The robot's head needs a frame that joins screen, camera and outer shell to the tilt drive.

Origin at the middle of the face: x across, y up, depth backward. Everything mounts at 15 mm depth. The screen has M3 threads at x ±40, y ±30, the camera at x ±18, y 77. The shell's bosses are at x ±50, y -56 and 68. Plugs come out of the screen at y 10 and out of the camera at y 76, both on the middle line.

The tilt axis runs across at y -47.5, depth 68.4. On each side a 20 mm spacer ends at x = 63, with three screw holes for M3 on a 13 mm circle, one straight above the axis when the face leans back 20°. The neck is 120 mm wide there, and the shell leaves 138. The tilt drive peaks at 8 N m. Forty a year.

One plate behind the face and two arms back to the axis can be a single sheet, cut by laser and bent twice. I take 3 mm 5052-H32, which folds without cracking at a 3 mm inside radius.

The cheeks' inner faces lie on the spacers at 63 mm. That leaves 3 mm to the neck inside and 3 mm to the shell outside. Each narrows to 32 mm high at the axis and to 26 mm at its end, 13 mm further back. At the axis half of the 8 N m gives 6 × 4,000 / (3 × 32²) = 7.8 MPa.

Above the cheeks the plate is only 114 mm wide. Its edge stops 3 mm before the bends begin, so the cheeks fold without tearing it. The plate's screws pass through 3.4 mm holes from behind, so none shows on the face. A 20 mm and an 8 mm hole let the plugs through.

The part in CadQuery (millimetres):

```python
"""Head frame."""

import math
import cadquery as cq

CLEAR = {2.5: 2.9, 3: 3.4, 4: 4.5, 5: 5.5, 6: 6.6, 8: 9}  # clearance holes, ISO 273
BRAKE_ANGLES = (90, 210, 330)
TILT_AT = (0, -15, 985)
HORN_BOLT = 6.5
CHEEK_X = 63
SHEET_T = 3
FACE_AT, FACE_TILT = (0, -63, 1053), 20
CAMERA_Z = 77
FRAME_DEPTH, FRAME_SCREWS = 15, [(x, z) for x in (-50, 50) for z in (-56, 68)]
SCREEN_SCREWS, CAMERA_SCREWS = [(x, z) for x in (-40, 40) for z in (-30, 30)], [(-18, CAMERA_Z), (18, CAMERA_Z)]


def sin(angle):
    return math.sin(math.radians(angle))


def cos(angle):
    return math.cos(math.radians(angle))


def polar(r, angles):
    return [(r * cos(a), r * sin(a)) for a in angles]


FACE = cq.Plane(FACE_AT, (1, 0, 0), (0, -cos(FACE_TILT), sin(FACE_TILT)))  # x across the face, y up it, z out of it
PIVOT = FACE.toLocalCoords(cq.Vector(*TILT_AT))
FRAME_H, CHEEK_TOP = (-64, 84), -12


def make_head_frame():
    """A plate behind the face, with two cheeks bent back to the tilt axis; in the coordinates of the face"""
    t, x, front = SHEET_T, CHEEK_X + SHEET_T, -FRAME_DEPTH
    back = PIVOT.z - 13
    half = [(x, front), (x, back), (x - t, back), (x - t, front - t)]
    channel = (
        cq.Workplane("XZ", origin=(0, CHEEK_TOP, 0))
        .polyline(half + [(-u, v) for u, v in half[::-1]])
        .close()
        .extrude(CHEEK_TOP - FRAME_H[0])
        .edges("|Y and >>Z[-2]").fillet(t)  # inside of the bends
        .edges("|Y and >Z").fillet(2 * t)  # outside of the bends
    )
    cheeks = (
        cq.Workplane("YZ", origin=(-x, 0, 0))
        .polyline([
            (FRAME_H[0], 0),
            (FRAME_H[0], front - 3 * t),
            (PIVOT.y - 13, back),
            (PIVOT.y + 13, back),
            (CHEEK_TOP, front - 3 * t),
            (CHEEK_TOP, 0),
        ])
        .close()
        .extrude(2 * x)
        .edges("|X and <Z").fillet(10)
    )
    side = [(x - 3 * t, FRAME_H[0]), (x - 3 * t, FRAME_H[1] - 8), (30, FRAME_H[1])]
    plate = (
        cq.Workplane("XY", origin=(0, 0, front))
        .polyline(side + [(-u, v) for u, v in side[::-1]])
        .close()
        .extrude(-t)
        .edges("|Z").fillet(4)
    )
    return (
        channel.intersect(cheeks)
        .union(plate)
        .copyWorkplane(cq.Workplane("XY", origin=(0, 0, front)))
        .pushPoints(FRAME_SCREWS + SCREEN_SCREWS + CAMERA_SCREWS).hole(CLEAR[3], t)
        .pushPoints([(0, 10)]).hole(20, t)  # ways for the plugs of screen and camera
        .pushPoints([(0, CAMERA_Z - 1)]).hole(8, t)
        .copyWorkplane(cq.Workplane("YZ", origin=(x, 0, 0)))
        .pushPoints([(PIVOT.y + u, PIVOT.z + v) for u, v in polar(HORN_BOLT, [a + FACE_TILT - 90 for a in BRAKE_ANGLES])])
        .hole(CLEAR[3], 2 * x)
    )


result = make_head_frame()
```
